A robot's column needs a front that lets its arm out, 100 a year. The arm is a 108 mm pipe on a pivot 46 mm ahead of the column's axis, which rides from 504 to 1,404 mm above the floor; at the top the arm leaves 38 degrees below level or steeper, and it swings down into the column to hang there, its tip passing the front about 290 mm above the floor. The front's outer face lies 135 mm ahead of the axis, between a deck at 272 mm and a cap at 1,586 mm; a display covers all above 1,450 mm and, from 1,456 mm up, needs the room from 122 mm forward. The column's skin ends 95 mm to each side, and the end plates, 187 mm wide, have M3 threads in their sides, 96 mm ahead of the axis at the bottom, 4 mm above the deck, and 112 mm at the top, 4 mm below the cap.

The slot takes most of the width, so the strips beside it need flanges to stay straight. I bend a channel from 1.5 mm 5052 sheet: 190 mm wide, flanges 50 mm deep, 2 mm inside radius. The flanges also give the skin's edges something to end against, and take the screws into the end plates. Each has twelve slots as well, 9 x 4.5 mm and 100 mm apart, where M4 screws can hold a strip along the opening; no strip is drawn yet.

The slot is 141 mm wide, 16.5 mm clear of the pipe on each side. Its top comes from the highest case: with the pivot at 1,404 mm and the arm 38 degrees down, the pipe's upper edge passes the panel at about 1,404 mm, so the slot runs to 1,408 mm. Its foot, at 283 mm, lets the tip swing in. Round ends avoid corners where a thin web would crack.

Above 1,456 mm the web is cut away for the display and only the flanges run on to the top plate. All of it is cut flat by laser, before two bends.

The model, in FreeCAD:

```python
"""Front panel. A channel with the arm's slot in its web; behind the display only the flanges go on."""

import FreeCAD as App
import Part
from FreeCAD import Vector

DECK_Z = 272
COLUMN_R = 156
TOP_Z = 1590
PANEL_X, PANEL_Y, PANEL_T, PANEL_BACK, PANEL_TOP = 135, 95, 1.5, 85, 1456
PANEL_R = 2  # inside radius of the bends
SLOT_W, SLOT_LOW, SLOT_HIGH = 141, 283, 1408
STRIP_HOLE, STRIP_X, STRIP_Z, STRIP_PITCH, STRIP_HOLES = (9, 4.5), 99, 297, 100, 12
FLOOR_SCREW_X, TOP_SCREW_X = 96, 112  # through the panel's flanges
RIB_T = 8
CAP_T = 4
CAP_X = 122
TOP_PLATE_Z = TOP_Z - CAP_T - RIB_T
CLEAR = {2.5: 2.9, 3: 3.4, 4: 4.5, 5: 5.5, 6: 6.6}
FORWARD = Vector(1, 0, 0)
LEFT = Vector(0, 1, 0)
UP = Vector(0, 0, 1)


def bent_block(x, y, radius):
    """A block from the panel's back to x, between -y and y, with its two front upright edges rounded."""
    block = Part.makeBox(x - PANEL_BACK, 2 * y, TOP_Z - CAP_T - DECK_Z, Vector(PANEL_BACK, -y, DECK_Z))
    edges = [e for e in block.Edges if e.BoundBox.ZLength > 1 and abs(e.CenterOfMass.x - x) < 0.01]
    return block.makeFillet(radius, edges)


def slot(centre, along, across, length, width):
    """The face of a slot with round ends, of this overall length."""
    a = along * ((length - width) / 2)
    end = along * (length / 2)
    r = across * (width / 2)
    return Part.Face(Part.Wire([
        Part.LineSegment(centre - a - r, centre + a - r).toShape(),
        Part.Arc(centre + a - r, centre + end, centre + a + r).toShape(),
        Part.LineSegment(centre + a + r, centre - a + r).toShape(),
        Part.Arc(centre - a + r, centre - end, centre - a - r).toShape(),
    ]))


FLOOR_SCREW_Z, TOP_SCREW_Z = DECK_Z + RIB_T / 2, TOP_PLATE_Z + RIB_T / 2

panel = bent_block(PANEL_X, PANEL_Y, PANEL_R + PANEL_T)
panel = panel.cut(bent_block(PANEL_X - PANEL_T, PANEL_Y - PANEL_T, PANEL_R))
panel = panel.cut(Part.makeBox(PANEL_X, 2 * COLUMN_R, TOP_Z, Vector(CAP_X, -COLUMN_R, PANEL_TOP)))

arm_slot = slot(Vector(PANEL_X, 0, (SLOT_LOW + SLOT_HIGH) / 2), UP, LEFT, SLOT_HIGH - SLOT_LOW, SLOT_W)
panel = panel.cut(arm_slot.extrude(FORWARD * -PANEL_T))

holes = []
for k in range(STRIP_HOLES):
    centre = Vector(STRIP_X, -PANEL_Y, STRIP_Z + STRIP_PITCH * k)
    holes.append(slot(centre, FORWARD, UP, *STRIP_HOLE).extrude(LEFT * (2 * PANEL_Y)))
for x, z in ((FLOOR_SCREW_X, FLOOR_SCREW_Z), (TOP_SCREW_X, TOP_SCREW_Z)):
    holes.append(Part.makeCylinder(CLEAR[3] / 2, 2 * PANEL_Y, Vector(x, -PANEL_Y, z), LEFT))
panel = panel.cut(holes)

result = panel
Part.show(result)
```
